This part joins a pipe crawler's wheel to its axle, and lets a crew take the wheel off from outside with one screw. Distances run outward from its inner face, which rests on a hard ring 35.8 mm across.

- Axle: a hexagon 12.9 mm across flats that ends at 9, with an M8 thread in its end.
- The M8 screw has a washer 21 mm across and clamps with 12.5 kN.
- Rims: bore 36 mm, from 33 to 56. At 56 they end in a flat seat 63 mm across, which must be held.
- Rim screws: three M5 come through 5.5 mm holes in the rims from inside and end at 63. They lie on a radius of 24.5 mm, at 90, 210 and 330 degrees from the valve, counted anticlockwise as seen from outside.
- Tyre valve: 10 mm across, on a radius of 34 mm, ending at 61. It must stay in reach.
- Torque 23 N m at peak; 410 N on the tyre, at 29.
- Sewage and grit.
- 600 a year.

A long sleeve with a flange suits turning. 6061-T6 is strong enough and is anodised black against the sewage.

The sleeve is 35.94 mm across and centres both rims. The 63 mm flange, 7 mm thick, lies on the rim's seat and has three M5 threads for screws from inside. A 13 mm opening at its edge leaves the valve free.

The inner end is a web 9.5 mm thick with a broached hexagon of 13.02 mm. It is 0.5 mm longer than the axle's end, so the screw always clamps the hub and never the axle alone. Under the washer 12,500 N on about 199 mm² gives 63 MPa. Without any help from friction, 23 N m would press the hexagon's corners with about 120 MPa, under half the alloy's yield. A 22 mm bore lets washer, screw and key in from outside.

CAD program (OpenSCAD, mm):

```openscad
// Hub. z runs outward along the axle; the inner face lies at z = 71, and the valve on +X.

$fn = 96;
eps = 0.01;

AXLE_SHOULDER = 69;
AXLE_END = 80;
AXLE_HEX = 13;
HEX_LEAD = 1;
SHIELD_T = 2;
HUB_D = 63;
HUB_SLEEVE = 36;
HUB_BORE = 22;
HUB_SEAT = 127;
HUB_FACE = 134;
HUB_FOOT = AXLE_SHOULDER + SHIELD_T;
HUB_WEB = AXLE_END + 0.5;
VALVE_R = 34;
VALVE_HOLE = 13;
HUB_SCREW_R = 24.5;
BOLT_ANGLES = [90, 210, 330];
HEX_PILOT = AXLE_HEX / 2;
HUB = [
    [HEX_PILOT, HUB_FOOT + HEX_LEAD],
    [HEX_PILOT + HEX_LEAD, HUB_FOOT],
    [HUB_SLEEVE / 2 - 1, HUB_FOOT],
    [HUB_SLEEVE / 2 - 0.03, HUB_FOOT + 1],
    [HUB_SLEEVE / 2 - 0.03, HUB_SEAT],
    [HUB_D / 2, HUB_SEAT],
    [HUB_D / 2, HUB_FACE - 0.8],
    [HUB_D / 2 - 0.8, HUB_FACE],
    [HUB_BORE / 2 + 0.5, HUB_FACE],
    [HUB_BORE / 2, HUB_FACE - 0.5],
    [HUB_BORE / 2, HUB_WEB],
    [HEX_PILOT, HUB_WEB]
];
HUB_TAP_D = 5;

// A hole along z that opens both faces, at z = from and z = to.
module through_hole(d, from, to, sides = $fn) {
    translate([0, 0, from - eps])
        cylinder(d = d, h = to - from + 2 * eps, $fn = sides);
}

module hexagon_hole(across, from, to) {
    through_hole(2 * across / sqrt(3), from, to, sides = 6);
}

difference() {
    rotate_extrude() polygon(HUB);

    hexagon_hole(AXLE_HEX + 0.02, HUB_FOOT, HUB_WEB);

    translate([VALVE_R, 0, 0])
        through_hole(VALVE_HOLE, HUB_SEAT, HUB_FACE);

    for (a = BOLT_ANGLES)
        rotate([0, 0, a])
            translate([HUB_SCREW_R, 0, 0])
                through_hole(HUB_TAP_D, HUB_SEAT, HUB_FACE);
}
```
